- Reinforces the root of a drone arm, where two clamps grip a tube too thin to be squeezed hard.
- The arm: 28.575 mm outside, 0.7 mm wall, starting at x = -35 mm. The pod's load acts at x = 480 mm.
- Clamps: 8 mm thick, middles at x = ±25 mm from the datum. They will be bored to suit; between the hub plates there is room for 34 mm outside diameter.
- A clocking screw enters from below at x = 23 mm, through a 3.5 mm hole.
- Clamp forces: up to 1,300 N at the outer one on a hard landing.
- Needed: 80 a year, outdoors in salt air.

Thickening only the root costs less mass than a thicker arm. A second tube does it: 6061 stock, 31.75 mm outside with a 1.4 mm wall, sawn, drilled in a jig and anodised. Its 28.95 mm bore leaves 0.19 mm all round for epoxy.

Under the clamps the metal is now 2.1 mm thick instead of 0.7, and the root is about 3.5 times as stiff in bending as the bare arm.

The sleeve starts level with the arm's inner end and is 130 mm long. That takes it 66 mm past the outer clamp, so the step down to the thin wall is away from the clamp's edge, where the load bears. One 3.5 mm hole in the underside, in line with the arm's own, lets the clocking screw through.

The part in build123d (millimetres):

```python
"""Arm sleeve."""

import math
from functools import cache
from build123d import *

def cos(angle):
    return math.cos(math.radians(angle))


def tan(angle):
    return math.tan(math.radians(angle))


SLEEVE_WALL = 1.4
DIHEDRAL = 8
SLEEVE_D = 31.75
ROOT_SPAN = 25
ARM_START = -35
SLEEVE_END = 95
ROOT_LOCK_HOLE = 3.5  # for the screw that clocks an arm
ROOT_LOCK_AT = ROOT_SPAN / cos(DIHEDRAL) - SLEEVE_D / 2 * tan(DIHEDRAL)


def tube(d, wall, start, end, holes=()):
    """A length of tube along x; holes: (x, diameter, the way that they face)."""
    with BuildPart() as piece:
        with BuildSketch(Plane.YZ.offset(start)):
            Circle(d / 2)
            Circle(d / 2 - wall, mode=Mode.SUBTRACT)
        extrude(amount=end - start)
        for x, size, way in holes:
            with BuildSketch(Plane((x, 0, 0), z_dir=way)):
                Circle(size / 2)
            extrude(amount=d, mode=Mode.SUBTRACT)
    return piece.part


SLEEVE_HOLES = [(ROOT_LOCK_AT, ROOT_LOCK_HOLE, (0, 0, -1))]


@cache
def make_arm_sleeve():
    return tube(SLEEVE_D, SLEEVE_WALL, ARM_START, SLEEVE_END, SLEEVE_HOLES)


result = make_arm_sleeve()
```
